This panel closes the lower left side of a heated laboratory oven's cabinet and passes part of the oven's weight to the base; 400 are needed a year. Measured back from the cabinet's front face and up from the bench, it is welded to the front panel's rear face at 1.5 mm, ends level with the back at 540 mm, starts at 15 mm and meets a removable top at 240 mm, where a strip welded inside laps the joint. Flanges inside it, turned up from the base and forward from the back panel, take 4.2 mm sheet screws: the base's at 50, 260 and 470 mm back and 26 mm up, the back panel's at 529 mm back and 50 and 210 mm up. It carries up to 300 N at its front edge with the oven's door open and 30 N from an insulation ledge welded inside, in a dry room.

The neighbours already bring their own flanges, so this piece can stay a flat sheet with no folds. I laser cut it from 1 mm DC01 and have it powder coated together with the welded cabinet.

It measures 538.5 x 225 mm. Five 4.5 mm holes clear the 4.2 mm screws and leave a little room to line up the base and back. All five stand 11 mm from an edge, on the flanges' screw lines.

The load asks little of the sheet. It enters at the front, so the first base screw takes most of the 330 N; even all of it on 4.2 x 1 mm of steel is 79 MPa. The welded front, the ledge and the screwed flanges keep the flat panel from flexing, so thicker sheet would only add mass.

The part in OpenSCAD (millimetres):

```openscad
// Cabinet side.

$fn = 96;

CLEAR = 4.5;  // for 4.2 mm sheet screws
FOOT = 15;
DEPTH = 540;
SKIN = 1;
PANEL = 1.5;
SPLIT_Z = 240;  // above this the cabinet's top lifts off
SEAM = 11;
BASE_SCREWS = [for (y = [50, 260, 470]) [y, FOOT + SEAM]];
BACK_SCREWS = [for (z = [50, 210, 270, 500]) [DEPTH - SEAM, z]];
SIDE_SCREWS = concat(BASE_SCREWS, [for (s = BACK_SCREWS) if (s[1] < SPLIT_Z) s]);

linear_extrude(SKIN)
    difference() {
        translate([PANEL, FOOT])
            square([DEPTH - PANEL, SPLIT_Z - FOOT]);
        for (s = SIDE_SCREWS)
            translate(s)
                circle(d = CLEAR);
    }
```
